A worm wheel and cams turn inside a hinge housing on a laboratory machine. This cover closes its front and the front half of its top, to keep fingers out.

Datum: hinge axis; x forward, z up, y from the middle.
- Two hinge plates carry it, at y ±63 to ±75. Their front faces are at x 21, and their tops follow a line 19.8 from the axis that rises 24° forward; the corner between them is rounded to 2.5. M3 threads at y ±69, z 18.
- The wheel sweeps a radius of 18.5.
- The deck's top is at z −10.
- A rear cover, fitted later, ends at x −1. Its underside runs parallel to the slope, 21 from the axis, and no opening should show at the joint.
- The shut lid's edge stands at x 22, z 35, and the lower rear corner of its frame at x 29, z 27.

The closing lid can press a 16 mm finger on the slope with up to about 520 N: its clutch slips at 6.3 N m, its weight adds at most 1.4 N m, and the frame's corner then has a lever of 14.7 mm. Yearly need: 150.

Two flat faces at an angle: that is one sheet with one bend. I use 1 mm DC01 steel, laser cut and folded with an inner radius of 2 mm.

The sheet lies directly on the plates, so its outside is 20.8 mm from the hinge axis. That leaves 0.2 mm under the rear cover and 1.3 mm over the wheel. It runs 6 mm under the rear cover, to x −7. The lap hides the joint but doesn't seal it: the slope falls toward the rear cover's edge, so a spill can run in there.

The front face drops to 0.3 mm above the deck, so the cover rests on the plates and never on the deck. It is 150 mm wide and ends flush with the plates' outsides. Two 3.4 mm holes in the front face hold it; the slope stays free of screw heads where the lid passes.

Between the plates it spans 126 mm. The bend stiffens it there, but a dent test with 520 N near the free rear edge is still due.

CAD program (CadQuery, mm):

```python
"""Front hinge cover, where it stands in the machine: x from the module's rear, z from the bench. The hinge axis is at x 40, z 120."""

import math
import cadquery as cq

SIDES = (-1, 1)
CLEARANCE = {2: 2.4, 3: 3.4, 4: 4.5, 6: 6.6}
SHEET, THIN_SHEET = 1.5, 1.0
FOOT_H = 8
PILLAR_L = 80
FLOOR = FOOT_H + SHEET
UNDER_RIM = FLOOR + PILLAR_L
BASE_TOP = UNDER_RIM + SHEET
HINGE_X = 40
HINGE_Z = 120
DECK_H = 19
DECK_TOP = BASE_TOP + DECK_H
SLOPE = 24
FRONT_COVER_OFF = 20.8
HOUSING_X = (2, 62)
SEAM_X = 39
COVER_LAP = 6
PLATE_Y, PLATE_T = 63, 12
HOUSING_HALF = PLATE_Y + PLATE_T
FRONT_COVER_SCREW_Z = 138


def slope_z(x, off):
    """Height at x of the line at SLOPE that passes the hinge axis at the given distance."""
    return HINGE_Z + off / math.cos(math.radians(SLOPE)) + (x - HINGE_X) * math.tan(math.radians(SLOPE))


FRONT_COVER_SCREWS = [(s * (PLATE_Y + PLATE_T / 2), FRONT_COVER_SCREW_Z) for s in SIDES]

t = THIN_SHEET / 2
start = SEAM_X - COVER_LAP
start_z = slope_z(start, FRONT_COVER_OFF - t)
dx, dz = t * math.sin(math.radians(SLOPE)), t * math.cos(math.radians(SLOPE))
outer_x, inner_x = HOUSING_X[1], HOUSING_X[1] - THIN_SHEET
inner_r = 2
outer_r = inner_r + THIN_SHEET
bend_x = outer_x - outer_r
bend_z = slope_z(bend_x, FRONT_COVER_OFF - outer_r)


def on_bend(radius, angle):
    """Point of the bend at the given radius and angle from +x."""
    a = math.radians(angle)
    return bend_x + radius * math.cos(a), bend_z + radius * math.sin(a)


bend_end = 90 + SLOPE
cover = (
    cq.Workplane("XZ", origin=(0, HOUSING_HALF, 0))
    .moveTo(start - dx, start_z + dz)
    .lineTo(*on_bend(outer_r, bend_end))
    .threePointArc(on_bend(outer_r, bend_end / 2), on_bend(outer_r, 0))
    .lineTo(outer_x, DECK_TOP + 0.3)
    .lineTo(inner_x, DECK_TOP + 0.3)
    .lineTo(*on_bend(inner_r, 0))
    .threePointArc(on_bend(inner_r, bend_end / 2), on_bend(inner_r, bend_end))
    .lineTo(start + dx, start_z - dz)
    .close()
    .extrude(2 * HOUSING_HALF)
)

screw_holes = (
    cq.Workplane("YZ", origin=(inner_x, 0, 0))
    .pushPoints(FRONT_COVER_SCREWS)
    .circle(CLEARANCE[3] / 2)
    .extrude(THIN_SHEET)
)

result = cover.cut(screw_holes)
```
